A trim panel lies over the bevelled right flank of a toy car, holds that flank to the body and traps a round lens; x runs forward and y up from a point at the flank's mid-height, 9.25 mm behind its middle, z outward from the body. The flank is 122.5 × 41.6 mm with a flat face at z = 14, a bevel down to z = 9 and open 8 mm squares at (23.5, 8.6) and (−11.3, 8.6), and through its 7.4 mm holes at (37.8, 3.3) and (−28.5, 3.3) one reaches body bosses that end at z = 11.7 and take 2.3 mm screws with heads 4.4 mm across and 1.9 mm high. The lens at (50.5, 0) is 14.4 mm across with a flange of 16.4 × 1 mm on the flank's face that has one flat 7.6 mm from the axis, a swinging link needs 18.6 mm of width about x = 0 below y = −8.5, a gear case needs the lower rim free from x = 0 to −25 up to z = 7.2, and 100,000 are built a year.

One panel does three jobs, which saves separate fixings for flank and lens. I make it a 1.06 mm skin of ABS, injection moulded over a core with the flank's shape, 0.04 mm clear of it. Straps run over the bevel and down the sides, so they grip the flank from above, below and in front, and the gaps between them leave the flank in view.

Two tubes of 7.2 mm pass through the flank and stand on the body's bosses, so the screws clamp solid plastic and cannot crush the thin skin. Their heads sit at z = 13 and end 0.2 mm below the face. For the lens there is a pocket 16.6 mm across and 1.05 mm deep from the flank's face, under a 14.6 mm opening; the lip overlaps the flange by 0.9 mm, but by only 0.3 mm at its flat, and a raised bezel thickens it. The windows are 8.6 mm square, a little larger than the openings behind.

The model, in CadQuery:

```python
"""Right panel. It is drawn as the left one, with x to the rear, and mirrored at the end, so that x runs forward."""

import math
import cadquery as cq

DRAFT = 1.0
RIB_DRAFT = 0.6
CLEAR_D = 2.6
WELL_D = 4.9
TUBE_D = 7.2
SEAT = 1.3  # plastic under a screw's head
BODY_HALF = 22
FLANK_R = 20.8
FLANK_BAND = 9
FLANK_FACE = 14
FLANK_BEVEL = 6
FLANK_PLAN = [(-70.5, -FLANK_R, 18.5), (52, -FLANK_R, 20), (52, FLANK_R, 20), (-70.5, FLANK_R, 18.5)]
PANEL_T = 1.1
PANEL_PLAN = [(-51, -24), (-25, -24), (-25, -4.5), (-19, -4.5), (-19, -13), (-14, -13), (-14, -24), (-9.3, -24), (-9.3, -8.5, 1.5), (9.3, -8.5, 1.5), (9.3, -24), (14, -24), (14, -12), (31, -12, 10),
              (47.5, -5, 10), (48.5, 9, 3), (41, 13.5), (37, 10), (30, 13.5), (31.5, 24), (4, 24), (3, 7), (-14, 7), (-12.5, 24), (-32, 24), (-33.5, 13.6), (-62.5, 13.6, 13), (-62.5, -6),
              (-73, -10.5), (-71.5, -14), (-60, -9.2), (-51, -12.2)]
FLANK_SCREWS, FLANK_SEAT = [(-37.8, 3.3), (28.5, 3.3)], 13
WINDOWS, WINDOW_SIDE = [(-23.5, 8.6), (11.3, 8.6)], 8.6
LENS_AT = (-50.5, 0)
LENS_D = 14.4
LENS_FLANGE_D = 16.4
GEARBOX_Y = 9.2
CASE_PLAN = [(-19.9, -23.4, 2), (19.9, -23.4, 2), (19.9, -8.2, 0.5), (28.9, -8.2, 3), (28.9, 2, 2), (34.3, 14.5, 3), (34.3, 20.8, 2), (20.6, 25.4, 1), (20.6, 31, 3), (9.5, 34.5, 8), (-8, 34.5, 8),
             (-21.6, 25, 8), (-28.9, 15, 4), (-28.9, -8.2, 3), (-19.9, -8.2, 0.5)]
CASE_TOP = 13.8
PLATE_T = 1.4


def tan(degrees):
    return math.tan(math.radians(degrees))


def profile(corners, z, inset=0.0):
    """The wire of an outline at z with its corners rounded, moved inward by inset."""
    points, edges, ends = [cq.Vector(c[0], c[1], z) for c in corners], [], []
    for k, corner in enumerate(corners):
        come, go = (points[k] - points[k - 1]).normalized(), (points[(k + 1) % len(points)] - points[k]).normalized()
        left_in, left_out = cq.Vector(-come.y, come.x, 0), cq.Vector(-go.y, go.x, 0)
        tip = points[k] + (left_in + left_out) * (inset / (1 + left_in.dot(left_out)))
        if len(corner) == 2:
            ends.append((tip, None, tip))
            continue
        turn = math.atan2(come.cross(go).z, come.dot(go))
        radius = corner[2] - math.copysign(1, turn) * inset
        leg = radius * math.tan(abs(turn) / 2)
        middle = tip + (go - come).normalized() * (radius * (1 / math.cos(turn / 2) - 1))
        ends.append((tip - come * leg, middle, tip + go * leg))
    for (start, middle, end), following in zip(ends, ends[1:] + ends[:1]):
        if middle is not None:
            edges.append(cq.Edge.makeThreePointArc(start, middle, end))
        edges.append(cq.Edge.makeLine(end, following[0]))
    return cq.Wire.assembleEdges(edges)


def rect(x0, x1, y0, y1, *radius):
    return [(x0, y0, *radius), (x1, y0, *radius), (x1, y1, *radius), (x0, y1, *radius)]


def around(at, width, height, *radius):
    return rect(at[0] - width / 2, at[0] + width / 2, at[1] - height / 2, at[1] + height / 2, *radius)


def flat_side(face):
    """The true plane of a lofted side between two parallel lines."""
    a, b, c, d = sorted((v.Center() for v in face.Vertices()), key=lambda p: p.z)
    if (b - a).dot(d - c) > 0:
        c, d = d, c
    return cq.Face.makeFromWires(cq.Wire.makePolygon([a, b, c, d], close=True))


def stack(corners, levels):
    """Lofts one outline through levels (z, inset); sides that are flat become true planes."""
    solid = cq.Solid.makeLoft([profile(corners, z, inset) for z, inset in levels], True)
    faces = solid.Faces()
    if any(f.geomType() == "BSPLINE" for f in faces):
        faces = [flat_side(f) if f.geomType() == "BSPLINE" and len(f.Edges()) == 4 else f for f in faces]
        solid = cq.Solid.makeSolid(cq.Shell.makeShell(faces))
    return cq.Workplane(obj=solid)


def pad(corners, z0, z1, draft=DRAFT):
    """Extrudes an outline from z0, narrowing by its draft toward z1."""
    return stack(corners, [(z0, 0), (z1, abs(z1 - z0) * tan(draft))])


def turn_at(spots, rows):
    """Revolves rows (radius, z) into a round feature, and patterns it at the spots."""
    feature = (
        cq.Workplane("XZ")
        .polyline([(0, rows[0][1]), *rows, (0, rows[-1][1])])
        .close()
        .revolve(360, (0, 0, 0), (0, 1, 0))
        .val()
    )
    return cq.Workplane("XY").pushPoints(spots).eachpoint(lambda loc: feature.moved(loc))


def posts(spots, d, z0, z1, draft=RIB_DRAFT):
    """Round bosses, d across at z0 and narrowing by their draft toward z1."""
    return turn_at(spots, [(d / 2, z0), (d / 2 - abs(z1 - z0) * tan(draft), z1)])


def bore(at, d, z0, z1):
    """A straight hole from z0 to z1."""
    return cq.Workplane("XY", origin=(*at, z0)).circle(d / 2).extrude(z1 - z0)


def wells(spots, seat, mouth):
    """Counterbores from a screw's seat out to the mouth, and the clearance holes under them."""
    through = seat - (SEAT + 0.3)
    return turn_at(spots, [(CLEAR_D / 2, through), (CLEAR_D / 2, seat), (WELL_D / 2, seat), (WELL_D / 2 + (mouth - seat) * tan(RIB_DRAFT), mouth)])


def flank_body(inset=0.0):
    """The left flank with its bevel; a negative inset gives the faces of the panel on it."""
    lean = FLANK_BAND * tan(3)
    return stack(FLANK_PLAN, [(0, inset), (FLANK_BAND - 0.4 * inset, inset + lean), (FLANK_FACE - inset, FLANK_BEVEL + 0.4 * inset)])


GEARBOX_NOTCH, GEARBOX_NOTCH_H = rect(0, GEARBOX_Y + CASE_TOP + PLATE_T + 0.5, -FLANK_R - 3, -FLANK_R + 4), CASE_PLAN[3][0] - BODY_HALF + 0.3


def make_left_panel():
    face = FLANK_FACE + PANEL_T
    panel = (
        flank_body(-PANEL_T)
        .cut(flank_body(-0.04))
        .intersect(pad(PANEL_PLAN, 0, face + 1))
        .cut(pad(GEARBOX_NOTCH, 0, GEARBOX_NOTCH_H, draft=3))
        .union(turn_at([LENS_AT], [(9.8, FLANK_FACE + 0.04), (9.7, face), (9, face + 1)]))  # bezel
        .cut(bore(LENS_AT, LENS_FLANGE_D + 0.2, FLANK_FACE, FLANK_FACE + 1.05))
        .cut(bore(LENS_AT, LENS_D + 0.2, FLANK_FACE, face + 1))
        .union(posts(FLANK_SCREWS, TUBE_D, FLANK_FACE + 0.1, FLANK_SEAT - SEAT))
        .cut(wells(FLANK_SCREWS, FLANK_SEAT, face + 1))
    )
    for at in WINDOWS:
        panel = panel.cut(pad(around(at, WINDOW_SIDE, WINDOW_SIDE, 0.5), FLANK_FACE, face, draft=-3))
    return panel


result = make_left_panel().mirror("YZ")
```
